Each tow arm of a seabed plough is a hanging box, and its outer wall is wanted here. The datum is the tow pin, held by a 150 mm boss in this wall and another in the inner wall, 92 mm away face to face. The pin pulls this wall forward with 200 kN, rising 15°. The inner wall is welded to the end of a yoke beam, which lies 555 to 935 mm behind the datum and 785 to 1125 mm above it. An angle sensor of 150 mm diameter lies level behind the pin, from 150 to 440 mm back, on a seat whose front face is 140 mm behind the datum. The box must flood. Four are made a year.

The wall has to bring a low forward pull up to a beam that lies behind and above, so it has the shape of a hanging leg with an arm reaching back at the top.

The leg is 605 mm wide at its upper end. There, some 875 mm above the pin, the level part of the pull, 193 kN, bends it with 169 kN m. A 12.7 mm plate alone would bear about 220 MPa. S355 suits it.

The top arm runs back past the beam's end, to 950 mm behind the pin. At 225 mm deep it can't carry that moment alone: the strips that close the box must pass most of it to the inner wall. Both inner corners at the arm's root have 60 mm radii. Low down, the rear edge steps forward to the sensor's seat.

Laser cutting gives the outline, the 150.2 mm boss hole and three 95 mm holes that let the sea in.

The model, in CadQuery:

```python
"""Tow cover, drawn flat with x forward and y up.

The origin is the corner at the foot of the leg's rear edge, halfway through the plate; the tow pin's axis is at (290, -105).
"""

import cadquery as cq

T13 = 12.7
NOTCH_RADIUS = 60
LAND = 15
WELD_GAP = 0.1  # a plate is drawn and cut closed round its boss or tube; the fitter dresses the hole to a root gap of 1
BOSS_D = 150
BOSS_HOLE = BOSS_D + 2 * WELD_GAP
KING_X = 2725
YOKE_TOP = 2850
YOKE_WIDTH = 380
TOW_PIN = (3470, 1725)
YOKE_AFT = KING_X - YOKE_WIDTH / 2
TOW_AFT, TOW_STEP, TOW_SEAT_X = YOKE_AFT - LAND, (3180, 2640), 3330
TOW_FRONT = [(TOW_STEP[0], 1830), (TOW_SEAT_X, 1830), (TOW_SEAT_X, 1630), (3380, 1590), (3620, 1530), (3735, 1640), (3735, 1950), (3785, 2040), (3785, 2660), (3340, 2660), (3340, YOKE_TOP + LAND), (TOW_AFT, YOKE_TOP + LAND)]
TOW_COVER = [*TOW_FRONT, (TOW_AFT, TOW_STEP[1]), TOW_STEP]
TOW_HOLES = [(3515, 2560, 95), (3515, 2340, 95), (3450, 1945, 95)]


def local(point, corners):
    return point[0] - corners[0][0], point[1] - corners[0][1]


def corner_edge(corners, point):
    """Selects the edge through a plate at that corner of its outline."""
    return cq.selectors.NearestToPointSelector((*local(point, corners), 0))


part = (
    cq.Workplane("XY")
    .workplane(offset=-T13 / 2)
    .polyline([local(p, TOW_COVER) for p in TOW_COVER])
    .close()
    .extrude(T13)
    .edges(corner_edge(TOW_COVER, TOW_FRONT[-3]) + corner_edge(TOW_COVER, TOW_STEP))
    .fillet(NOTCH_RADIUS)
)

# round holes (u, v, diameter)
holes = cq.Workplane("XY").workplane(offset=-T13)
for hole in [(*TOW_PIN, BOSS_HOLE), *TOW_HOLES]:
    holes = holes.moveTo(*local(hole, TOW_COVER)).circle(hole[2] / 2)

result = part.cut(holes.extrude(2 * T13))
```
